- Carries the rotor of a stepping motor and drives a pinion.
- Datum: the motor's mounting face; distances run rearward.
- Output end: round, 5 mm (0 to -0.012), 20 mm ahead of the datum.
- Two 5 × 16 × 5 ball bearings, at 2 to 7 mm and 31.1 to 36.1 mm. Their inner rings are 8.5 mm outside and must sit tight.
- Two laminated steel cores with a 6.95 mm bore, and between them a ring magnet with a 7.5 mm bore, magnetised along the axis, fill 10.1 to 28.3 mm. They are fitted from the rear and must not slip at 0.55 N·m.
- The rear end must stop short of 37 mm.
- Loads: 20 N across the tip, or 52 N across it 5 mm ahead of the datum; 10 N along it. 1,500 r/min.
- 50,000 a year.

The magnet rules out ordinary steel: a magnetic shaft would link the two cores and short-circuit it. Stainless 303 is non-magnetic and turns freely. It starts as 8 mm drawn bar, whose skin stays as the collar between front bearing and front core.

From the rear, a core slides over the 5.004 mm journal and a 6.9 mm guide, then presses onto a 7 mm knurled seat up to the collar. The knurl carries the torque.

Both inner rings stop on shoulders 24.1 mm apart, so core thickness doesn't shift the bearings. The collar is smaller than the inner ring and stays clear of the shield. Journals and output end are ground, with undercuts at the shoulders so the rings seat square.

The weakest section is the 4.6 mm undercut under the front bearing. Bending by the 52 N load, 17 N × 27.1 mm, gives 48 MPa; with 0.55 N·m of torque it is 69 MPa before notch effect.

CAD program (CadQuery, mm):

```python
"""Shaft. From its rear end: a journal, the cores' guide and knurl, the collar, a journal and the output end.

Z starts at the rear end and runs toward the output end; the motor's mounting face lies at Z = 36.6.
"""

import math
import cadquery as cq

OUTPUT_D = 4.994  # NEMA 17: 5, 0 to -0.012
SHAFT_OUT = 20
SHEET = 0.5
CORE_SHEETS = 17  # the die gauges the strip and adds or drops a sheet, which holds each core within 0.25
CORE_L = CORE_SHEETS * SHEET
MAGNET_T = 1.2
ROTOR_L = 2 * CORE_L + MAGNET_T
KNURL_D = 7  # the seat under the knurl, whose crests are not drawn
BEARING_W = 5
BEARING_SEAT = 2
BEARING_SPAN = 24.1  # between the shaft's shoulders, whatever the sheets and the magnet measure
ROTOR_AT = 10.1
ROTOR_END = ROTOR_AT + ROTOR_L
WASHER_AT = BEARING_SEAT + BEARING_SPAN + 2 * BEARING_W
SHAFT_END = WASHER_AT + 0.5
SHAFT_L = SHAFT_OUT + SHAFT_END
SHAFT_CHAMFER = 0.4
JOURNAL_D = 5.004  # k5 under the bearings
SHAFT_COLLAR_D = 8  # stops the front core and the front bearing
CORE_GUIDE_D = 6.9  # stops the rear bearing, and leads the cores to the knurl
UNDERCUT_W = 1  # at each shoulder
UNDERCUT_DEEP = 0.2
CENTRE_D = 1.6  # centre hole in the rear end
REAR_SHOULDER = SHAFT_END - WASHER_AT + BEARING_W
KNURL_FROM = SHAFT_END - ROTOR_END
CORE_SHOULDER = SHAFT_END - ROTOR_AT
FRONT_SHOULDER = REAR_SHOULDER + BEARING_SPAN
JOURNAL_TO = FRONT_SHOULDER + BEARING_W
LEAD_IN = 0.3


def slope(degrees):
    return math.tan(math.radians(degrees))


journal, guide, knurl, collar, output = JOURNAL_D / 2, CORE_GUIDE_D / 2, KNURL_D / 2, SHAFT_COLLAR_D / 2, OUTPUT_D / 2
shaft = (
    cq.Workplane("XZ")
    # centre hole and rear journal
    .moveTo(0, CENTRE_D / 2 / slope(30))
    .lineTo(CENTRE_D / 2, 0)
    .lineTo(journal - SHAFT_CHAMFER, 0)
    .lineTo(journal, SHAFT_CHAMFER)
    .lineTo(journal, REAR_SHOULDER - UNDERCUT_W)
    .lineTo(journal - UNDERCUT_DEEP, REAR_SHOULDER - UNDERCUT_W / 2)
    .lineTo(journal - UNDERCUT_DEEP, REAR_SHOULDER - UNDERCUT_DEEP)
    .tangentArcPoint((UNDERCUT_DEEP, UNDERCUT_DEEP))
    # guide and knurl
    .lineTo(guide - LEAD_IN, REAR_SHOULDER)
    .lineTo(guide, REAR_SHOULDER + LEAD_IN)
    .lineTo(guide, KNURL_FROM - LEAD_IN)
    .lineTo(knurl, KNURL_FROM)
    .lineTo(knurl, CORE_SHOULDER - UNDERCUT_W)
    .lineTo(knurl - UNDERCUT_DEEP, CORE_SHOULDER - UNDERCUT_W / 2)
    .lineTo(knurl - UNDERCUT_DEEP, CORE_SHOULDER - UNDERCUT_DEEP)
    .tangentArcPoint((UNDERCUT_DEEP, UNDERCUT_DEEP))
    # collar
    .lineTo(collar, CORE_SHOULDER)
    .lineTo(collar, FRONT_SHOULDER)
    # front journal
    .lineTo(journal, FRONT_SHOULDER)
    .tangentArcPoint((-UNDERCUT_DEEP, UNDERCUT_DEEP))
    .lineTo(journal - UNDERCUT_DEEP, FRONT_SHOULDER + UNDERCUT_W / 2)
    .lineTo(journal, FRONT_SHOULDER + UNDERCUT_W)
    .lineTo(journal, JOURNAL_TO)
    # output end
    .lineTo(output, JOURNAL_TO + LEAD_IN)
    .lineTo(output, SHAFT_L - SHAFT_CHAMFER)
    .lineTo(output - SHAFT_CHAMFER, SHAFT_L)
    .lineTo(0, SHAFT_L)
    .close()
    .revolve(360, (0, 0, 0), (0, 1, 0))
)

result = shaft
```
